A hand knob tightens an M6 stud through a waist plate, and its aluminium stem turns under load against this piece. The plate is anodised aluminium, 8 mm thick, with a 12 mm hole on the stud's axis as datum. Four M3 countersunk screws come through it from behind at 15 mm radius and stand 4 mm out of its front. The stem's end is 16 mm across, with a 0.5 mm chamfer, and presses with about 830 N. From behind, inside the 12 mm hole, a spring 8.4 mm across pushes against the piece; it needs its seat 3 mm below the plate's front. The device is worn indoors against clothing. Five a year.

An aluminium stem that rubs under load would gall on more aluminium, so the collar is stainless steel. Grade 303 turns and taps easily, and it needs no coating that the knob could wear off.

The shape is a disc with a spigot, turned from bar. The disc is 38 mm across and 5 mm thick. That leaves 2.5 mm outside the M3 threads, and the screws end 1 mm below the front, clear of the knob.

The spigot is 11.95 mm across, a slip fit that centres the collar in the plate. It is 3 mm long, so its end is the spring's seat. The 6.6 mm bore lets the stud pass and leaves a ledge 0.9 mm wide under the spring.

The stem bears on the ring between 6.6 and 15 mm across, 142 mm², so 830 N gives 5.8 MPa. The front edge is chamfered 0.5 mm to spare clothing.

The part in build123d (millimetres):

```python
"""Collar."""

import math
from build123d import *

CLEAR = {2: 2.4, 2.5: 2.9, 3: 3.4, 4: 4.5, 5: 5.5, 6: 6.6}
COLLAR_D, COLLAR_T, COLLAR_R = 38, 5, 15
SPIGOT_D, SPIGOT_L, SPIGOT_PLAY = 12, 3, 0.05
COLLAR_SCREWS = [(COLLAR_R * math.cos(math.radians(a)), COLLAR_R * math.sin(math.radians(a))) for a in range(45, 360, 90)]
TURNED_EDGE = 0.5
BELOW = (Align.CENTER, Align.CENTER, Align.MAX)
ABOVE = (Align.CENTER, Align.CENTER, Align.MIN)

with BuildPart() as collar:
    Cylinder(COLLAR_D / 2, COLLAR_T, align=ABOVE)
    Cylinder((SPIGOT_D - SPIGOT_PLAY) / 2, SPIGOT_L, align=BELOW)
    chamfer(collar.edges().group_by(Axis.Z)[0] + collar.edges().group_by(Axis.Z)[-1], TURNED_EDGE)
    Hole(CLEAR[6] / 2)
    with Locations(*COLLAR_SCREWS):
        Hole(3 / 2)

result = collar.part
```
